This is the upper body of a pool-cleaning robot. It joins the carrying handle to the chassis and surrounds the lid. Datum: floor level, midway between the wheels; x left, y to the tail, z up (mm).

- Handle: eight ST3.5 screws from below at x ±105, y −121.5; ±116, −94; ±118, −56; ±118, −4. It sits at z 213.
- Deck: four ST2.9 screws at x ±95, y −92 and −6, same height.
- Chassis: eight ST3.5 screws from the sides at y ±77 and ±128, z 133, into bosses ending at x ±156.7.
- Lid: takes the top behind y 12.5. Its seam lies at z 186 beside, falling to 150 at the tail. Fingers reach under its tail, where a barb 16 wide passes at y 159 to 171, z 133 to 136.
- Towers rise within x ±84, y −95 to 29.
- Tracks run outside x ±161.
- Lifting load: 186 N.
- Sun, chlorine; 30,000 a year.

The shell carries 186 N and lies in the sun, so it is moulded in ASA with a skin of 2.5 mm. A neck rises from the arched hull to a flat ledge at z 213, where handle and deck sit. The ledge is open over x ±88, y −135 to 30, and the towers pass there.

The load leaves by the eight side screws: 186 / 8 = 23 N each if shared evenly, or 23 / (3.5 × 2.5) = 2.6 MPa on the edge of a hole. These holes are 3.9 mm, formed by pins from both sides of the mould. The walls have 1° of draft and stand at x ±159.3 beside the screws, 1.7 mm inside the tracks.

Behind y 12.5 the lid's share is cut away along its seam. A recess in the tail makes room for the fingers, and a notch 18 mm wide in its floor lets the barb through with 1 mm a side. A funnel-shaped window opens the front.

The part in CadQuery (millimetres):

```python
"""Shell."""

import math
import cadquery as cq

WALL = 2.5  # skin
DRAFT = 1.0
FINE = 0.6  # draft of ribs, bosses and bores
GAP = 0.5  # seams between covers
SIDES = (1, -1)  # left, right
FIX = {2.2: (1.75, 2.4, 4.6), 2.9: (2.3, 3.2, 6.2), 3.5: (2.8, 3.9, 7.4), 4.2: (3.35, 4.6, 8.8)}
LEG_FRONT_Z = 116
LEG_REAR_Z = 95
SHELL_SCREWS = [(y, 133) for y in (-128, -77, 77, 128)]  # (y, z), reached through the holes in the wheels
HULL_HALF, HULL_FOOT, LIP, LIP_Z, LEG_X, SKIRT_Z = 159, 90, (-176, 139), 131, 147.5, 124
HULL_FLANK = [
    (162, 0, 185, [(-160, 165), (-140, 181), (-115, 188), (-60, 191), (12, 192), (70, 186), (115, 177), (148, 163), (168, 146), (178, 127)]),
    (146.5, 0.8, 185, [(-159, 169), (-138, 188), (-113, 196), (-60, 198), (12, 199), (70, 193), (115, 182), (148, 166), (168, 147), (178, 127)]),
    (144, 0.8, 182, [(-158, 172), (-136, 195), (-113, 204), (-60, 206), (12, 207), (70, 198), (115, 184), (148, 167), (167, 147), (177, 127)]),
    (138, 0.3, 182, [(-157, 174), (-135, 198), (-113, 208), (-60, 210), (12, 210), (70, 202), (115, 187), (148, 169), (167, 148), (177, 127)]),
]
HULL_MIDDLE = [
    (92, 0, 182, [(-156, 177), (-134, 201), (-112, 208), (-60, 210), (12, 210), (70, 206), (117, 194), (149, 175), (168, 150), (177, 127)]),
    (46, 0, 182, [(-156, 178), (-134, 202), (-112, 208), (-60, 210), (12, 210), (70, 207), (118, 198), (150, 178), (169, 151), (177, 127)]),
    (0, 0, 182, [(-156, 178), (-134, 202), (-112, 208), (-60, 210), (12, 210), (70, 207), (118, 199), (150, 179), (169, 151), (177, 127)]),
]
ARCH_STEPS = [0, 3.2, 6.2, 9, 14.2, 21.4, 27.2, 32, 35.8, 38.7, 41]
LEDGE_Z, LEDGE_X, SPLIT_Y, SPLIT_GAP = 213, 88, 12, 2
NOSE = [(139.5, 114, -175, 122, -166), (166, 88, -170, 150, -155), (212, 110, -138, 131, -119)]
WINDOW, WINDOW_HIGH = [(-4, -3, 82, 112, 19), (7, 9.5, 78, 102, 14)], 75
RECESS = [((185, 102, 26), (185, 175, 78)), ((168, 113, 24), (157, 175, 64))]
CATCH_Y = 158.4
CATCH_Z = 135.6
BARB_WIDE = 16
NECK = [(0, -133), (50, -133), (98, -131), (123, -115), (130, -85), (131, -40), (131, 12), (129, 65), (122, 109), (101, 141), (55, 157), (0, 161)]
HANDLE_SCREWS = {(105, -121.5): 27, (116, -94): 24, (118, -56): 20.5, (118, -4): 17.5}
LID_SEAM = [(0, -80, 186), (90, -80, 186), (150, -50, 186), (159, 12, 186), (159, 62, 185), (152, 105, 180), (131, 141, 171), (96, 160, 160), (55, 168, 151), (0, 170, 150)]
DECK_SCREWS = [(95, -92), (95, -6)]


def lean(length, degrees=FINE):
    return length * math.tan(math.radians(degrees))


def side_view(points, x=0):
    return cq.Workplane("YZ", origin=(x, 0, 0)).polyline(points).close()


def front_view(points, y=0):
    """The left half (x, z) and its mirror."""
    return cq.Workplane("XZ", origin=(0, y, 0)).polyline(points + [(-x, z) for x, z in points[::-1]]).close()


def both_sides(points):
    return [(side * x, y) for side in SIDES for x, y in points]


def offset_line(points, by):
    """An open run of points, moved square to itself, to its left."""
    run = [cq.Vector(*p) for p in points]
    lefts = [cq.Vector(-w.y, w.x) for w in ((b - a).normalized() for a, b in zip(run, run[1:]))]
    pairs = zip([lefts[0], *lefts], [*lefts, lefts[-1]])
    return [(p + (a + b) * (by / (1 + a.dot(b)))).toTuple()[:2] for p, (a, b) in zip(run, pairs)]


def mirrored(points):
    return [*points, *((-p[0], *p[1:]) for p in points[-2:0:-1])]


def ring(points):
    return cq.Edge.makeSpline([cq.Vector(*p) for p in mirrored(points)], periodic=True, parameters=list(range(2 * len(points) - 1)))


def plan_wire(points):
    """The same curve as a left and a right half."""
    curve = ring(points)._geomAdaptor()
    left = cq.Edge.makeSpline(
        [cq.Vector(*p) for p in points],
        tangents=[cq.Vector(curve.DN(t, 1)) for t in (0, len(points) - 1)],
        parameters=list(range(len(points))),
        scale=False,
    )
    return cq.Wire.assembleEdges([left, left.mirror("YZ")])


def inward(points, by):
    """The points of a half plan, moved in square to it; by may differ from point to point."""
    run = [cq.Vector(*p[:2]) for p in mirrored(points)]
    ways = [((run[k + 1] - run[k]).normalized() + (run[k] - run[k - 1]).normalized()).normalized() for k in range(len(points))]
    return [(p[0] - b * w.y, p[1] + b * w.x) for p, w, b in zip(points, ways, by if isinstance(by, list) else [by] * len(points))]


def tower(inset, z0, z1, draft=DRAFT):
    """The neck, drawn up with draft; it has its size at the ledge."""
    return cq.Solid.makeLoft([plan_wire([(x, y, z) for x, y in inward(NECK, inset + lean(z - LEDGE_Z, draft))]) for z in (z0, z1)], True)


def arch(row, side, inset):
    x, share, tail, points = row
    x, foot = side * (x - share * inset), HULL_FOOT - 2 * inset
    run = offset_line([(LIP[0] - 5, HULL_FOOT), LIP, *points, (tail, HULL_FOOT)], -inset)
    top = [cq.Vector(x, *p) for p in run[1:-1]]
    front, rear = cq.Vector(x, run[0][0], foot), cq.Vector(x, run[-1][0], foot)
    return cq.Wire.assembleEdges([
        cq.Edge.makeLine(front, top[0]),
        cq.Edge.makeSpline(top, parameters=ARCH_STEPS),
        cq.Edge.makeLine(top[-1], rear),
        cq.Edge.makeLine(rear, front),
    ])


def hull(inset):
    middle = [HULL_FLANK[-1], *HULL_MIDDLE]
    centre = cq.Solid.makeLoft([*(arch(r, 1, inset) for r in middle), *(arch(r, -1, inset) for r in middle[-2::-1])])
    flanks = [cq.Solid.makeLoft([arch(r, side, inset) for r in HULL_FLANK], True) for side in SIDES]
    sides = front_view([(hull_side(z) - inset, z) for z in (70, 230)], 250).extrude(500)
    return centre.fuse(*flanks, glue=True).intersect(sides.val()).clean()


def hull_side(z):
    return HULL_HALF - lean(z - 150, DRAFT)


def nose(inset):
    def section(row, slope, drop):
        z, half, front, back_half, back = row
        front, back, half, back_half, z = front + inset * slope, back + inset * slope, half - inset / 2, back_half - inset, z - drop
        corner, end = cq.Vector(half, front, z), cq.Vector(back_half, back, z)
        left = [corner - cq.Vector(8, 0, 0), corner, corner + (end - corner).normalized() * 6, end, end + cq.Vector(-6, 14, 0)]
        right = [cq.Vector(-p.x, p.y, z) for p in left]
        edges = [e for run in (left, right) for e in (cq.Edge.makeBezier(run[:3]), cq.Edge.makeLine(*run[2:4]), cq.Edge.makeLine(*run[3:]))]
        return cq.Wire.assembleEdges([cq.Edge.makeLine(right[0], left[0]), *edges[:3], cq.Edge.makeLine(left[-1], right[-1]), *edges[3:]])

    return cq.Solid.makeLoft([section(*a) for a in zip(NOSE, (1, 1.05, 0.55), (inset, 0.4 * inset, inset))], True)


def round_sill(points, radius):
    """A closed outline with its two lowest corners rounded."""
    face = cq.Face.makeFromWires(cq.Wire.makePolygon(points, close=True))
    return face.fillet2D(radius, sorted(face.Vertices(), key=lambda v: v.Z)[:2]).outerWire()


def window(inset):
    """The funnel of the front window; its outside runs on into the room behind."""
    (z0, _, y0, *_), (z1, _, y1, *_) = NOSE[1:]
    face = cq.Plane(origin=(0, y0, z0), xDir=(1, 0, 0), normal=(0, z0 - z1, y1 - y0))

    def section(depth, sill, half, top_half, radius):
        sill, half, top_half = sill - 1.5 * inset, half + 0.8 * inset, top_half + 1.2 * inset
        outline = [(-half, sill), (half, sill), (top_half, WINDOW_HIGH), (-top_half, WINDOW_HIGH)]
        return round_sill([face.toWorldCoords((x, y, -depth)) for x, y in outline], radius + inset)

    mouth, throat = WINDOW
    return cq.Solid.makeLoft([section(*mouth), section(*(b + (b - a) * (0 if inset else 0.05) for a, b in zip(mouth, throat)))], True)


def pocket(rows, inset):
    """A recess in the tail, from its mouth to its floor."""
    def section(low, high, deeper):
        (y0, z0, half0), (y1, z1, half1) = low, high
        y0, y1, z0, half0, half1 = y0 - deeper, y1 - deeper, z0 - 0.8 * inset, half0 + 0.6 * inset, half1 + 1.3 * inset
        return round_sill([(-half0, y0, z0), (half0, y0, z0), (half1, y1, z1), (-half1, y1, z1)], 6 + inset)

    return cq.Solid.makeLoft([section(*rows[0], -inset), section(*rows[1], 0.9 * inset)], True)


def beyond_split(way, gap, draft):
    """All ahead of (-1) or behind (1) the split between the deck and the lid, from so far off its middle; a positive draft leans its face toward the tail."""
    face = [(SPLIT_Y + way * gap + lean(z - LEDGE_Z, draft), z) for z in (100, 290)]
    return side_view([*face, (way * 290, 290), (way * 290, 100)], -290).extrude(580).val()


def lid_bay():
    """What the lid takes out of the hull: a bowl through its seam, behind the split."""
    rings = [plan_wire([(x, y, z) for x, y in inward(LID_SEAM, [0.85 * (p[2] - z) for p in LID_SEAM])]) for z in (132, 280)]
    return cq.Solid.makeLoft(rings, True).intersect(beyond_split(1, SPLIT_GAP / 2 - GAP, -FINE)).clean()


def shell_body(inset):
    return hull(inset).fuse(nose(inset), tower(inset, 160 - inset, LEDGE_Z - inset)).cut(window(inset), pocket(RECESS, inset))


def under_skirt():
    """All that lies below the shell's lower edge."""
    edge = [(-260, LEG_FRONT_Z), (-155, LEG_FRONT_Z), (-140, SKIRT_Z), (135, SKIRT_Z), (152, LEG_REAR_Z), (260, LEG_REAR_Z), (260, 0), (-260, 0)]
    brush_bay = front_view([(LEG_X + 1, 60), (LEG_X, LIP_Z)], -160).extrude(100)
    return side_view(edge, -250).extrude(500).union(brush_bay).val()


def hatch():
    """The opening in the shell's ledge, under the deck."""
    z = LEDGE_Z - WALL - 4
    return cq.Solid.makeBox(2 * LEDGE_X, 165, 260 - z, cq.Vector(-LEDGE_X, -135, z))


def barb_notch():
    """Lets the lid's barb through the floor of the recess."""
    wide, deep, high = BARB_WIDE + 2, 9, 18.5
    spread = 2 * lean(high, 2)
    return (
        cq.Workplane("XY", origin=(0, CATCH_Y + deep / 2, CATCH_Z - 3.5))
        .rect(wide, deep)
        .workplane(offset=high)
        .rect(wide + spread, deep + spread)
        .loft(ruled=True)
    )


body = shell_body(0).clean().cut(shell_body(WALL), lid_bay(), under_skirt(), hatch()).clean()
result = cq.Workplane(obj=body)

for screw, places in ((3.5, HANDLE_SCREWS), (2.9, DECK_SCREWS)):
    result = result.cut(
        cq.Workplane("XY", origin=(0, 0, LEDGE_Z - 2 * WALL))
        .pushPoints(both_sides(places))
        .circle(FIX[screw][1] / 2)
        .extrude(2 * WALL + 1)
    )

for side in SIDES:
    result = result.cut(
        cq.Workplane("YZ", origin=(side * HULL_HALF - 5, 0, 0))
        .pushPoints(SHELL_SCREWS)
        .circle(FIX[3.5][1] / 2)
        .extrude(10)
    )

result = result.cut(barb_notch())
```
